The plywood seat of a wheelchair lies on a light frame that swings upright when the user stands. This part is one of three crosspieces between the frame's two side bars.

1. The side bars are solid, 20 × 20 mm, with their inner faces 410 mm apart.
2. Each bar has a 5.5 mm hole on its mid-height for every crosspiece; an M5 × 35 screw comes from outside.
3. The seat panel lies on the bars' upper faces, 10 mm above the holes, and must be supported there.
4. The user weighs up to 100 kg. When sitting down, all of it, 1,000 N, may land on the middle of one crosspiece.
5. The frame is lifted on every rise, so weight counts.
6. Dry use; 30 pieces a year.

With the whole user on the middle of one crosspiece, the bending moment is 1,000 N × 410 mm / 4 = 102 N m. A 20 × 20 aluminium profile with 5 mm slots has a section modulus of about 750 mm³, so it sees 137 MPa. That is below the yield of 6063-T6, and normal sitting spreads the load over three.

The profile is as high as the side bars, so its top is level with theirs and the panel rests on everything at once. Solid bar would be stronger, but more than twice as heavy.

The work is short: saw to 410 mm and tap the profile's 4.2 mm core to M5, 20 mm deep at each end. The screw passes 20 mm of side bar and holds in 15 mm of thread. One screw an end is enough, because the panel on top keeps the profile from turning.

The model, in build123d:

```python
"""Seat rail."""

import math
from collections import namedtuple
from build123d import *

SIDES = RIGHT, LEFT = -1, 1
UP, DOWN, FORE, AFT, TO_LEFT, TO_RIGHT = (0, 0, 1), (0, 0, -1), (1, 0, 0), (-1, 0, 0), (0, 1, 0), (0, -1, 0)
LOW = (Align.CENTER, Align.CENTER, Align.MIN)
PITCH = {3: 0.5, 4: 0.7, 5: 0.8, 6: 1, 8: 1.25, 12: 1.75}
CLEAR = {3: 3.4, 4: 4.5, 5: 5.5, 6: 6.6, 8: 9}
Drilling = namedtuple("Drilling", "at way d depth kind", defaults=[""])


def sin(degrees):
    return math.sin(math.radians(degrees))


def cos(degrees):
    return math.cos(math.radians(degrees))


def tan(degrees):
    return math.tan(math.radians(degrees))


def ring_of(radius, count, first=0):
    return [(radius * cos(first + 360 * k / count), radius * sin(first + 360 * k / count)) for k in range(count)]


FRAME_Y, STEM_X = 235, 512  # the side frames' planes, and the caster stems
DUMP, SLOT_Z = 3, 503  # the seat slopes back; height of the slots' line over the axle
MAST_FOOT, MAST_LEAN = (-14, 0, 70), 3  # from the seat's frame
PIVOT_U = 150
SEAT_LINK = 365
SEAT = Pos(0, 0, SLOT_Z) * Rot(0, -DUMP, 0)  # u along the slots, w square to them
MAST = SEAT * Pos(MAST_FOOT) * Rot(0, -MAST_LEAN, 0)  # a forward, h up the rods
PLUMB = (sin(DUMP), 0, cos(DUMP))  # the vertical, in the seat's frame


def stem_u(w):
    """Where the front upright's axis crosses the level w of the seat's frame."""
    return STEM_X / cos(DUMP) + w * tan(DUMP)


def in_seat(frame, x, z):
    """A point of another frame as (u, w)."""
    point = (SEAT.inverse() * frame * Pos(x, 0, z)).position
    return point.X, point.Z


TOP_W = -86
TOP_WIDE = 25
FRAME_FACE = FRAME_Y + TOP_WIDE / 2
UPRIGHT_D = 32
UPRIGHT_FOOT = 330
HOUSING_D = 38
LOWER_D = 25
LOWER_W = -270
KINK_W = -238
PLATE_T, HEAVY_T = 4, 6  # steel plate
TIE_Z = (372, 415)
SENSOR_Z = sum(TIE_Z) / 2
HANGER_D = 22
HANGER_Z = 452
HANGER_KNEE = 146
HANGER_RAKE = 19
HANGER_END = 199
STRUT_Z = 346
FOOT_BOLT_Z = (210, 233)


def hanger_x(z):
    return HANGER_KNEE + (HANGER_Z - z) * tan(HANGER_RAKE)


SEAT_TUBE_D = 22
SEAT_TUBE_W = -42
BRACE = 20
LUG_EYE = (30, 15)
BRACE_RUN, BRACE_DROP = 2 * FRAME_Y - LUG_EYE[0], SEAT_TUBE_W - LOWER_W - LUG_EYE[1]
BRACE_L = math.hypot(BRACE_RUN, BRACE_DROP)
BRACE_CROSS = BRACE_L * FRAME_Y / BRACE_RUN
BRACE_SLEEVE = 12
BRIDGE_U = 173
BRIDGE_W = 17
SADDLES = {"deep": (36, 40, (281, 472)), "short": (48, 18, (420,))}  # length, skirt, places
SADDLE_BOLT_W = -76
HUB_FLANGE_T = 6
HUB_SCREWS = ring_of(22.5, 6)
TIP_BAR = (92, 164)
TIP_BAR_D = 32
TIP_AXLE = (-315, 84)
TIP_ARM = (20, 30, 1.5, 3)
TIP_L = math.dist(TIP_BAR, TIP_AXLE)
CASTER_HUB = 20
CASTER_HUB_T = 3
CASTER_HUB_SCREWS = ring_of(21.5, 3)
FOOT_SOCKET_D = 26.9
SIDE_BOLT_U = (32, 105)
FRAME_SLEEVE = 14
BEAM_T = 25
BEAM_BOLT_A = (-19, 19)
DOWEL_D = 6
DOWEL_L = 16
FINGER_GAP = 25
CARRIAGE_T = 40
CARRIAGE_H = (FINGER_GAP, 125)
WING_T = 25
TIE_SCREW_Y = (104, 180)
TIE_TAP = 16
TIE_H = CARRIAGE_H[1] - WING_T / 2
PLATE_SCREWS = [(a, h) for a in (-11, 11) for h in (63, 103)]
BAR = 20
CORE = 4.2
END_TAP = 20
SLOT_HALF = [(2.5, 10), (2.5, 8.2), (5.75, 8.2), (5.75, 6.8), (2.6, 3.65)]
PACKER_T = 12
BACK_HALF = FRAME_FACE - PACKER_T
BACK_H = 590
BACK_BOLT_S = (-28, 22)
BACK_RAIL_S = (78, BACK_H + BAR / 2)
SEAT_HALF = 225
SEAT_RAIL_U = (195, 340, 485)
SEAT_SCREW_U = (170, 462)
ROLLER_U = PIVOT_U + SEAT_LINK
PIVOT_BUSH = 14
ARM_Y = 298
ARM_U = (-38, 562)
ARM_IN = ARM_Y - BAR / 2
ARM_PLATE_T = 8
ARM_BOLT_U = (24, 123)
MID_BOLT_U = 345
CARRIAGE_OUT = ARM_IN - ARM_PLATE_T
BOARD_SCREW_U = (60, 535)
BELT_U, JOYSTICK_U = (254, 280), (392, 428)
STALK_U = (200, BELT_U[0])
TRAY_T = 4
TRAY_FLOOR = -312
TRAY_BOLT_U = (148, 240)
BATTERY_U = 73
NEST_T = 6
NEST_SCREWS = [(BATTERY_U + u, s * 163) for u in (-36, 36) for s in SIDES]
CONTROLLER = (148, 84, 45)
CONTROLLER_AT = (233, 0, 90)
COMPUTER = (96, 66, 30)
COMPUTER_AT = (234, 128, 0)
EAR_OUT = 7


def ears(size):
    """The four screws of a flanged case."""
    return [(x * (size[0] / 2 - 16), y * (size[1] / 2 + EAR_OUT)) for x in SIDES for y in SIDES]


def across(x, z, d, wide, kind=""):
    """A hole along y through a piece that is wide."""
    return Drilling((x, wide / 2, z), TO_RIGHT, d, wide, kind)


def down(x, y, d, top, depth, kind=""):
    return Drilling((x, y, top), DOWN, d, depth, kind)


def cope(at, way, d, reach=32):
    """The notch in a tube's end that fits round another tube, whose axis is at and way."""
    return Drilling(tuple(Vector(at) - Vector(way) * reach), way, d, 2 * reach, "cope")


def end_taps(start, end, d=5, depth=END_TAP):
    """A thread in each end of a piece that runs along x."""
    return [Drilling((start, 0, 0), FORE, d, depth, "tap"), Drilling((end, 0, 0), AFT, d, depth, "tap")]


SADDLE_U = sorted(u for _, _, places in SADDLES.values() for u in places)
BACK_RAIL_HALF, SEAT_RAIL_HALF = BACK_HALF - BAR, SEAT_HALF - BAR
CASE_SCREWS = [tuple((Pos(u, y) * Rot(0, 0, turn) * Pos(ear)).position)[:2] for size, (u, y, turn) in ((CONTROLLER, CONTROLLER_AT), (COMPUTER, COMPUTER_AT)) for ear in ears(size)]
HOLES = {
    "top tube": [cope((stem_u(TOP_W), 0, 0), PLUMB, UPRIGHT_D), *[across(u, 0, FRAME_SLEEVE + 0.1, TOP_WIDE) for u in SIDE_BOLT_U], *[across(u, SADDLE_BOLT_W - TOP_W, CLEAR[5], TOP_WIDE) for u in SADDLE_U]],
    "front upright": [Drilling((0, -UPRIGHT_D / 2, SENSOR_Z - UPRIGHT_FOOT), TO_LEFT, 3.8, 4)],
    "lower tube": [cope((stem_u(KINK_W), 0, KINK_W), PLUMB, HOUSING_D), *[down(u, 0, CLEAR[6], LOWER_W + LOWER_D / 2, LOWER_D) for u in TRAY_BOLT_U]],
    "hanger": [cope((0, 0, HANGER_Z), UP, UPRIGHT_D), *[across(hanger_x(z), z, CLEAR[6], HANGER_D) for z in FOOT_BOLT_Z]],
    "hanger strut": [cope((0, 0, 0), UP, UPRIGHT_D), cope((hanger_x(STRUT_Z), 0, 0), (-sin(HANGER_RAKE), 0, cos(HANGER_RAKE)), HANGER_D)],
    "foot socket": [across((z - HANGER_END) / cos(HANGER_RAKE), 0, CLEAR[6], FOOT_SOCKET_D) for z in FOOT_BOLT_Z],
    "anti-tip arm": [cope((0, 0, 0), TO_LEFT, TIP_BAR_D), across(TIP_L, 0, BRACE_SLEEVE + 0.1, TIP_ARM[0])],
    "drive hub": [Drilling((x, y, -HUB_FLANGE_T), UP, CLEAR[5], HUB_FLANGE_T) for x, y in HUB_SCREWS],
    "caster hub": [Drilling((x, y, -CASTER_HUB), UP, 5.2, CASTER_HUB_T) for x, y in CASTER_HUB_SCREWS],
    "cross brace": [cope((0, 0, 0), UP, SEAT_TUBE_D), *[down(x, 0, BRACE_SLEEVE + 0.1, BRACE / 2, BRACE) for x in (BRACE_CROSS, BRACE_L)]],
    "slotted rail": [down(BRIDGE_U, s * BRIDGE_W, 4, HEAVY_T / 2, HEAVY_T, "tap through") for s in SIDES],
    "side plate": [down(*in_seat(MAST, 0, -BEAM_T / 2), DOWEL_D, PLATE_T / 2, PLATE_T, "ream")],
    "foot beam": [
        *[Drilling((a, s * FRAME_FACE, -BEAM_T / 2), (0, -s, 0), 8, 20, "tap") for s in SIDES for a in BEAM_BOLT_A],
        *[Drilling((0, s * FRAME_FACE, -BEAM_T / 2), (0, -s, 0), DOWEL_D, DOWEL_L, "dowel") for s in SIDES],
    ],
    "carriage": [*[Drilling((a, CARRIAGE_OUT, h), TO_RIGHT, 8, 21, "tap") for a, h in PLATE_SCREWS], *[Drilling((s * CARRIAGE_T / 2, y, TIE_H), (-s, 0, 0), 5, TIE_TAP, "tap") for s in SIDES for y in TIE_SCREW_Y]],
    "back upright": [across(s, 0, CLEAR[5], BAR) for s in (*BACK_BOLT_S, BACK_RAIL_S[0])],
    "back rail": end_taps(-BACK_RAIL_HALF, BACK_RAIL_HALF),
    "seat rail": end_taps(-SEAT_RAIL_HALF, SEAT_RAIL_HALF),
    "seat bar": [across(PIVOT_U, 0, PIVOT_BUSH, BAR, "ream"), across(ROLLER_U, 0, 8, BAR, "tap through"), *[across(u, 0, CLEAR[5], BAR) for u in SEAT_RAIL_U], *[down(u, 0, 5, BAR / 2, BAR, "tap through") for u in SEAT_SCREW_U]],
    "cross tie": [down(s * y, 0, CLEAR[5], BAR / 2, BAR) for s in SIDES for y in TIE_SCREW_Y],
    "arm bar": [*end_taps(*ARM_U), *[across(u, 0, CLEAR[5], BAR) for u in (*ARM_BOLT_U, PIVOT_U)], down(MID_BOLT_U, 0, CLEAR[6], BAR / 2, BAR), *[down(u, 0, CLEAR[5], BAR / 2, BAR) for u in (STALK_U[0], *BELT_U, *JOYSTICK_U, *BOARD_SCREW_U)]],
    "battery nest": [down(u, y, 4, NEST_T / 2, NEST_T, "tap through") for u, y in NEST_SCREWS],
    "battery tray": [down(u, y, 4, TRAY_FLOOR, TRAY_T, "tap through") for u, y in CASE_SCREWS],
}
SINK = {CLEAR[5]: 11.2, CLEAR[8]: 18}  # ISO 10642


def toward(at, way, x=None):
    """The place at a point whose z axis points that way."""
    return Location(Plane(at, x_dir=x, z_dir=way))


def bore(at, way, d, depth):
    with Locations(toward(at, way)):
        Cylinder(d / 2, depth, align=LOW, mode=Mode.SUBTRACT)


def drill(holes):
    for hole in holes:
        bore(hole.at, hole.way, hole.d, hole.depth)
        if hole.kind == "tap":  # the tap drill goes three pitches deeper
            bore(hole.at, hole.way, hole.d - PITCH[hole.d], hole.depth + 3 * PITCH[hole.d])
        if hole.kind == "dowel":  # the drill's point
            with Locations(toward(hole.at, hole.way) * Pos(0, 0, hole.depth)):
                Cone(hole.d / 2, 0, 0.3 * hole.d, align=LOW, mode=Mode.SUBTRACT)
        if hole.kind == "sink":
            with Locations(toward(hole.at, hole.way)):
                Cone(SINK[hole.d] / 2, 0, SINK[hole.d] / 2, align=LOW, mode=Mode.SUBTRACT)


def profile_section():
    """20 x 20 aluminium profile with four slots of 5."""
    with BuildSketch() as section:
        RectangleRounded(BAR, BAR, 1.5)
        with PolarLocations(0, 4):
            Polygon(*[(-x, y) for x, y in SLOT_HALF], *SLOT_HALF[::-1], align=None, mode=Mode.SUBTRACT)
        Circle(CORE / 2, mode=Mode.SUBTRACT)
    return section.sketch


start = -SEAT_RAIL_HALF
end = SEAT_RAIL_HALF
holes = HOLES["seat rail"]

with BuildPart() as bar:
    extrude(Plane.YZ.offset(start) * profile_section(), amount=end - start)
    drill(holes)

result = bar.part
```
